A crossbar travels to and fro on a filling machine's deck. This cover keeps hands off it from above, front and rear while the operator watches it and reads the dose.

Datum: the M5 screw hole in the first of two mounts, on its top face, 108 mm above the deck. "Along" runs to the second mount.
- Second screw hole: 329 mm along. Both mounts are 19 mm thick. The second reaches 52 mm to the front and 50 mm to the rear.
- A clamp lever's 18 mm hub stands on the first mount, 75 mm in front of the datum.
- Crossbar: 66 mm to the front, 60 mm to the rear, 13 mm below the mount tops. Air at 6 bar drives it with 990 N against the block that carries the lock lever, and back to within 0.5 mm of a valve on the second mount.
- A lock lever's 6 mm stud stands up through the cover and travels from 25.5 to 230.5 mm along. Zero dose is at 230.5; each millimetre back adds 1.32 ml. The lever's head is 4.6 mm above the mount tops.
- Two 4 mm air tubes leave at deck level in front.

Room temperature varies by 40 K. 300 a year.

To be seen through and read, the cover is clear acrylic. One 3 mm sheet is laser cut, engraved and bent hot into a channel, 4 mm radius inside, so it needs no mould.

It is 149 mm wide outside and clears the crossbar by 8 mm in front and 9 mm behind. Both walls stop 8 mm above the deck, which passes the tubes and at most a fingertip; nothing that is driven comes within 20 mm of it. On the first mount only a 76 mm wide tab remains, clear of the clamp lever; the walls begin 1 mm behind that mount.

Beside the second mount, straight walls would leave gaps of 22 mm in front and 19 mm behind, and fingers could reach the crossbar, 55 mm in, where it closes on the valve. Each wall therefore ends in a flap, bent to reach 20 mm inward from the front wall and 17 mm from the rear one, which leaves 2 mm beside the mount. A 1 mm slit parts each flap from the long bend above it.

An 8 mm slot lets the lock stud travel with 1 mm on each side, so the cover is screwed down with the stud midway across it. Beside it are ten engraved lines, 25 / 1.32 = 18.9 mm apart, for 25 to 250 ml.

The crossbar closes on the lock lever's block right under the slot. With the cover flat on the mounts, that would be 16 mm below its top face, and ISO 13857 asks for 80 mm behind a 10 mm slot and 20 mm behind an 8 mm one. So the slot is 8 mm, and the cover stands on a 5 mm thick acrylic strip on each mount, cemented to it and 76 mm wide like the tab so that it can't rock, which gives 21 mm. The 5 mm gaps beside the strips ask for 10 mm, and the crossbar stays 30 mm away from them.

The cover's top face is thus 8 mm above the mount tops, and the lock lever's head, at 4.6 mm, would foul it. The lever's designer is asked for a 40 mm stud instead of 32 mm, which puts the head 4.6 mm above the cover. The cover is held by M5 x 16 screws, which leave 8 mm in the mounts.

Acrylic grows more than the steel deck: over 329 mm and 40 K the difference is about 0.7 mm. The two screw holes are therefore 7 mm for M5 screws.

The model, in FreeCAD:

```python
"""Guard. X runs along, Y to the rear, Z up; the brief's datum lies at (464.5, 138, 0)."""

import math
import FreeCAD as App
import Part
from FreeCAD import Vector

WIDTH = 240
SCREW_Y = 138
MOUNT_T = 19
MOUNT_H = 108
MIDDLE_X = 455
END_X = 784
END_SPAN = (86, 188)
MIDDLE_FACE, END_FACE = MIDDLE_X + MOUNT_T, END_X + MOUNT_T
YOKE_X = 711
CARRIAGE_T = 32
GUARD_T, GUARD_R, GUARD_SPAN, GUARD_GAP, GUARD_TAB, GUARD_SLOT = 3, 4, (61, 210), 8, 76, 8
STRIP_T, FLAP_GAP, FLAP_SLIT = 5, 2, 1
GUARD_SCREWS = (MIDDLE_X + MOUNT_T / 2, END_X + MOUNT_T / 2)
BORE = 41
TICK_ML, TICKS, TICK_SIZE = 25, 10, (0.3, 8, 0.3)
TICK_X = [YOKE_X - CARRIAGE_T / 2 - n * TICK_ML * 1000 / (math.pi * BORE**2 / 4) for n in range(1, TICKS + 1)]

X, Z = Vector(1, 0, 0), Vector(0, 0, 1)


def block(x, y, z):
    return Part.makeBox(
        abs(x[1] - x[0]), abs(y[1] - y[0]), abs(z[1] - z[0]), Vector(min(x), min(y), min(z))
    )


def rounded(box, along, side, radius):
    """Fillet the box's edges that run along one axis, on its far side in the direction of another."""
    far = max(e.CenterOfMass.dot(side) for e in box.Edges)
    edges = [
        e
        for e in box.Edges
        if abs(e.Curve.Direction.dot(along)) > 0.99 and e.CenterOfMass.dot(side) > far - 1e-6
    ]
    return box.makeFillet(radius, edges)


front, back = GUARD_SPAN
low = GUARD_GAP - MOUNT_H
under, top = STRIP_T, STRIP_T + GUARD_T  # the sheet's faces above the mounts
start, ends = MIDDLE_FACE + 1, (MIDDLE_FACE + CARRIAGE_T / 2, YOKE_X - CARRIAGE_T / 2)

# bent sheet
outside = rounded(block((MIDDLE_X, END_FACE), (front, back), (low, top)), X, Z, GUARD_R + GUARD_T)
inside = rounded(
    block((MIDDLE_X, END_FACE), (front + GUARD_T, back - GUARD_T), (low, under)), X, Z, GUARD_R
)
guard = outside.cut(inside)

for s in (-1, 1):  # only a tab lies on the first mount
    guard = guard.cut(
        block((MIDDLE_X, start), (SCREW_Y + s * GUARD_TAB / 2, SCREW_Y + s * WIDTH), (-MOUNT_H, top))
    )

# flaps bent in beside the second mount, each parted from the long bend by a slit
bend = END_FACE - GUARD_R - GUARD_T - 1
flap_top = under - GUARD_R - FLAP_SLIT
guard = guard.cut(block((bend, END_FACE), (front, back), (low, flap_top + FLAP_SLIT)))
flap_outside = rounded(block((bend, END_FACE), (front, back), (low, flap_top)), Z, X, GUARD_R + GUARD_T)
flap_inside = rounded(
    block((bend, END_FACE - GUARD_T), (front + GUARD_T, back - GUARD_T), (low, flap_top)), Z, X, GUARD_R
)
mount_gap = block((bend, END_FACE), (END_SPAN[0] - FLAP_GAP, END_SPAN[1] + FLAP_GAP), (low, flap_top))
guard = guard.fuse(flap_outside.cut(flap_inside).cut(mount_gap))

for x in (MIDDLE_X, END_X):  # cemented strips keep the slot 21 mm above the crossbar
    guard = guard.fuse(
        block((x, x + MOUNT_T), (SCREW_Y - GUARD_TAB / 2, SCREW_Y + GUARD_TAB / 2), (0, under))
    )

r = GUARD_SLOT / 2
a, b = Vector(ends[0], SCREW_Y - r, 0), Vector(ends[1], SCREW_Y - r, 0)
c, d = Vector(ends[1], SCREW_Y + r, 0), Vector(ends[0], SCREW_Y + r, 0)
outline = Part.Wire(
    [
        Part.LineSegment(a, b).toShape(),
        Part.Arc(b, Vector(ends[1] + r, SCREW_Y, 0), c).toShape(),
        Part.LineSegment(c, d).toShape(),
        Part.Arc(d, Vector(ends[0] - r, SCREW_Y, 0), a).toShape(),
    ]
)
slot = Part.Face(outline).extrude(Vector(0, 0, top))
screws = [
    Part.makeCylinder(3.5, top, Vector(x, SCREW_Y, 0))  # play for the acrylic to grow
    for x in GUARD_SCREWS
]
ticks = [
    Part.makeBox(
        *TICK_SIZE, Vector(x - TICK_SIZE[0] / 2, SCREW_Y - GUARD_SLOT - TICK_SIZE[1], top - TICK_SIZE[2])
    )
    for x in TICK_X
]

for tool in [slot] + screws + ticks:
    guard = guard.cut(tool)

result = guard.removeSplitter()
Part.show(result)
```
